Job: the last gear of a side-brush drive in a robot vacuum, which also has to carry the brush. Datum: the brush's axis, with z downward from the motor's face, in mm.

A 12-tooth pinion, module 0.6, 20°, shifted +0.3, drives it at 4:1 from an axis 18 away; its teeth span z 9.4 to 13.9. Another pinion passes over the gear's rim and ends at z 9.9, with 0.2 of float. A bronze bush, 8 bore, lies from z 14.3 to 22.3. Below it, a sleeve of 8.8 bore ends at z 25.9.

The brush hub's top is at z 26.1. It has a square socket, 5.8 wide at its mouth, 5.7 at its end and 4.3 deep, and is held by a 2.2 x 6.5 screw from below.

Speed is 140 rpm; torque is 0.03 N m, 0.15 at a jam. Hair and damp reach the lower end. Quantity: 100,000 a year, two per robot.

Gear, shaft and square are one acetal moulding: nothing can slip at a jam, and acetal runs well in bronze.

A 4:1 ratio gives 48 teeth, shifted -0.3 to keep the 18 mm centres. The teeth span z 11.2 to 13.9, which clears the passing pinion by 1.3 mm before float. At 0.15 N m the tooth force is 0.15 / 0.0144 = 10.4 N. On a 2.7 mm face, with a Lewis factor of 0.35, that is 18 MPa.

An 11 mm collar carries thrust on the bush with 0.1 mm of play. The shaft starts at 7.94 mm and tapers by half a degree, so it leaves the mould and still runs true at the gear's end. At z 26.1 it steps to the square, and that shoulder seats the hub.

A 4 mm core from the top and the screw's pilot from below hollow the shaft against sinking. They leave 1.5 mm of plastic between them, which closes the bore to hair.

The model, in build123d:

```python
"""Brush gear."""

import math
from functools import cache
from build123d import *

DRAFT, ROUND_DRAFT = 0.6, 1  # degrees; the second for round walls that shrink onto their cores
TAPER, ROUND_TAPER = (math.tan(math.radians(a)) for a in (DRAFT, ROUND_DRAFT))
SKIN = 3.5
THIN = 2.0
SMALL_PILOT = 1.7
SKIRT_Z = 17.3
FLANGE_TOP = SKIRT_Z + SKIN
MODULE, PRESSURE_ANGLE, SHIFT, BACKLASH = 0.6, 20, 0.3, 0.12
WHEEL_TEETH = 48
OUTPUT_END = 13.9
BRUSH_GEAR_AT = 11.2  # clears the other pinion, which passes over its rim, at the end of both floats
CASE_RIM = 14.3
SHAFT_D, SQUARE = 8, 5.6  # outputs to the brushes
BRUSH_FACE = FLANGE_TOP + THIN + CASE_RIM  # height of the motor's face above the floor, as SKIRT_Z, HUB_Z and HUB_TOP are heights; the gear's own z runs down from that face
HUB_Z = 3.5
HUB_TOP = 11


def polar(r, angle, centre=(0, 0)):
    return centre[0] + r * math.cos(math.radians(angle)), centre[1] + r * math.sin(math.radians(angle))


def cut(*solids):
    add(list(solids), mode=Mode.SUBTRACT)


def grow(*solids):
    add(list(solids))


def outline(corners, z, inset=0.0):
    """A closed outline through corners (x, y) or (x, y, radius), anticlockwise, drawn in by inset."""
    turns = []
    for before, here, after in zip([corners[-1], *corners[:-1]], corners, [*corners[1:], corners[0]]):
        p = Vector(here[0], here[1], z)
        a, b = (p - Vector(before[0], before[1], z)).normalized(), (Vector(after[0], after[1], z) - p).normalized()
        half = math.atan2(a.cross(b).Z, a.dot(b)) / 2
        inward = (Vector(-a.Y, a.X) + Vector(-b.Y, b.X)).normalized()
        p += inward * (inset / math.cos(half))
        r = max(here[2] - math.copysign(1, half) * inset, 0.2) if len(here) > 2 and here[2] else 0
        run = r * abs(math.tan(half))
        turns.append((p - a * run, p + inward * math.copysign(r / math.cos(half) - r, half), p + b * run, r))
    edges = []
    for (start, middle, end, r), following in zip(turns, [*turns[1:], turns[0]]):
        if r:
            edges.append(Edge.make_three_point_arc(start, middle, end))
        edges.append(Edge.make_line(end, following[0]))
    return Wire(edges)


def drafted(shape, data, z0, z1, draft, inset):
    if not draft:
        return Solid.extrude(Face(shape(data, z0, inset)), (0, 0, z1 - z0))
    return Solid.make_loft([shape(data, z0, inset), shape(data, z1, inset + abs(z1 - z0) * math.tan(math.radians(draft)))], ruled=True)


def prism(corners, z0, z1, draft=DRAFT, inset=0.0):
    """An outline at z0, extruded to z1; it narrows on the way by its draft, or widens if that is negative."""
    return drafted(outline, list(corners), z0, z1, draft, inset)


def rectangle(x0, x1, y0, y1, r=0):
    (x0, x1), (y0, y1) = sorted((x0, x1)), sorted((y0, y1))
    return [(x0, y0, r), (x1, y0, r), (x1, y1, r), (x0, y1, r)]


def block(x0, x1, y0, y1, z0, z1, draft=DRAFT, r=0, inset=0.0):
    return prism(rectangle(x0, x1, y0, y1, r), z0, z1, draft, inset)


def turned(profile, at=(0, 0), arc=(0, 360)):
    """A profile of (radius, z) points revolved about the upright through at."""
    face = Face(Wire.make_polygon([(*polar(r, arc[0], at), z) for r, z in profile]))
    return Solid.revolve(face, arc[1] - arc[0], Axis((at[0], at[1], 0), (0, 0, 1)))


def post(at, d, z0, z1, draft=DRAFT):
    """A round post, d across at z0, that narrows toward z1."""
    return turned([(0, z0), (d / 2, z0), (d / 2 - abs(z1 - z0) * math.tan(math.radians(draft)), z1), (0, z1)], at)


def disc(at, d, z0, z1):
    return post(at, d, z0, z1, 0)


def bore(at, d, mouth, end, lead=0.3, taper=0.0):
    """A hole with a lead-in chamfer at its mouth."""
    return turned([(0, mouth), (d / 2 + lead, mouth), (d / 2, mouth + math.copysign(lead, end - mouth)), (d / 2 - abs(end - mouth) * taper, end), (0, end)], at)


def cored(at, d, mouth, end):
    """A hole with draft, d across where a screw's thread grips it."""
    return bore(at, d + 0.1, mouth, end, taper=TAPER)


def tube(outer, inner, z0, z1, at=(0, 0)):
    return turned([(inner / 2, z0), (outer / 2, z0), (outer / 2, z1), (inner / 2, z1)], at)


def spur(teeth, shift, z0, z1):
    """Involute teeth, the first on +x."""
    alpha, pitch = math.radians(PRESSURE_ANGLE), MODULE * teeth / 2
    base, tip, root = pitch * math.cos(alpha), pitch + MODULE * (0.92 + shift), pitch - MODULE * (1.25 - shift)
    involute = lambda a: math.tan(a) - a
    half = lambda r: math.degrees((MODULE * (math.pi / 2 + 2 * shift * math.tan(alpha)) - BACKLASH / 2) / (2 * pitch) + involute(alpha) - involute(math.acos(min(base / r, 1))))
    edges = []
    for k in range(teeth):
        on = lambda r, s, k=k: (*polar(r, 360 * k / teeth + s * half(r)), z0)
        edges += [Edge.make_three_point_arc(on(root, -1), on((root + tip) / 2, -1), on(tip, -1)), Edge.make_line(on(tip, -1), on(tip, 1)),
                  Edge.make_three_point_arc(on(tip, 1), on((root + tip) / 2, 1), on(root, 1)), Edge.make_line(on(root, 1), on(root, -1, k + 1))]
    return Solid.extrude(Face(Wire(edges)), (0, 0, z1 - z0))


def square_end(z0, z1):
    return block(-SQUARE / 2, SQUARE / 2, -SQUARE / 2, SQUARE / 2, z0, z1, r=0.8)


@cache
def make_brush_gear():
    shoulder, end = BRUSH_FACE - HUB_TOP, BRUSH_FACE - HUB_Z - 3.4
    with BuildPart() as gear:
        grow(spur(WHEEL_TEETH, -SHIFT, BRUSH_GEAR_AT, OUTPUT_END), disc((0, 0), 11, OUTPUT_END, CASE_RIM - 0.1), post((0, 0), SHAFT_D - 0.06, OUTPUT_END, shoulder, 0.5), square_end(shoulder, end))
        cut(tube(23, 12, OUTPUT_END - 1, OUTPUT_END), post((0, 0), 4, BRUSH_GEAR_AT, end - 8), cored((0, 0), SMALL_PILOT, end, end - 6.5))
    return gear.part


result = make_brush_gear()
```
